We need the piece that keeps a servo motor's front bearing in its seat. Take the bearing's front face as Z = 0, with minus Z toward the machine.

The bearing is a 6202, 35 mm outside. It sits in a round recess of 48 mm whose floor lies 0.2 mm behind Z = 0 (0.04 to 0.24 with tolerances). The recess floor has three M2.5 threads on a 41 mm circle, 120 degrees apart. Nothing may stand beyond Z = -3.4, where the motor's 3 mm pilot ends; the button heads of the screws are 1.4 mm high and 4.7 mm across.

A 14 mm shaft runs through the middle at up to 5000 rpm, and its key reaches 9.3 mm from the axis. A circlip turns directly in front of the bearing, 1 mm thick and 21.4 mm across its lugs. The bearing pushes forward with up to 166 N. Expect splashed water. 20,000 a year.

The piece must press on the bearing's outer ring and touch nothing that turns. I make it a flat flange, 2 mm thick and 47.5 mm across, with a raised boss of 36 mm. The flange leaves 1.4 mm for the screw heads, so they end flush at Z = -3.4, as does the boss's 30 mm middle.

Behind the boss is a hollow 1.9 mm deep and about 28 mm wide. It leaves 0.9 mm in front of the circlip and about 3 mm round its lugs. The hole of 20 mm lets the keyed shaft pass.

Since the bearing stands proud, the flange meets it before the recess floor. The rear face therefore has to be flat, and it is the only one machined: 0.5 mm of stock is faced off. Everything else, including the three tapered screw holes, comes finished from the die in A380, which suits 20,000 a year. Paint protects it from water.

The model, in CadQuery:

```python
"""Bearing retainer."""

import cadquery as cq

STOCK = 0.5  # on the castings' machined faces
BOSS_DRAFT = 4
M25_CLEAR = 2.9
PILOT_H = 3
RECESS_D, RECESS_Z = 48, 0.6
RETAINER_T, RETAINER_BOSS_D, RETAINER_PAD_D, RETAINER_HOLE_D = 2, 36, 30, 20
RETAINER_SCREW_R = 20.5
BEARING_PROUD = 0.2  # 0.04 to 0.24 over the recess's floor, so that the retainer always clamps the outer ring against the housing's lip behind it
FRONT_BEARING_Z = RECESS_Z - BEARING_PROUD

RETAINER_D = RECESS_D - 0.4


def fillet_ring(body, r, radius):
    """Fillet the circular edge of radius r about the axis."""
    return body.edges().filter(lambda e: e.geomType() == "CIRCLE" and abs(e.radius() - r) < 1e-3).fillet(radius)


def cast_bearing_retainer():
    """Z = 0 is the face that clamps the bearing."""
    top, r, boss = -PILOT_H - FRONT_BEARING_Z, RETAINER_D / 2, RETAINER_BOSS_D / 2
    body = (
        cq.Workplane("XZ")
        .polyline([
            (r, STOCK), (r - 0.15, -RETAINER_T), (boss, -RETAINER_T), (boss - 0.2, top + 0.3), (RETAINER_PAD_D / 2 + 0.1, top + 0.3),
            (RETAINER_PAD_D / 2, top), (RETAINER_HOLE_D / 2 + 0.1, top), (RETAINER_HOLE_D / 2, top + 1.5),
            (13.5, top + 1.5), (14, STOCK),  # hollow over the circlip
        ])
        .close()
        .revolve(360, (0, 0, 0), (0, 1, 0))
    )
    body = fillet_ring(body, r - 0.15, 0.3)
    body = fillet_ring(body, boss - 0.2, 1)
    body = fillet_ring(body, 13.5, 0.8)
    pins = (
        cq.Workplane(cq.Plane((0, 0, STOCK), (1, 0, 0), (0, 0, -1)))
        .polarArray(RETAINER_SCREW_R, 0, 360, 3)
        .circle((M25_CLEAR + 0.3) / 2)
        .extrude(RETAINER_T + STOCK, taper=BOSS_DRAFT)
    )
    return body.cut(pins)


stock = cq.Workplane("XY").box(RECESS_D + 2, RECESS_D + 2, 2 * STOCK, centered=(True, True, False))

result = cast_bearing_retainer().cut(stock)
```
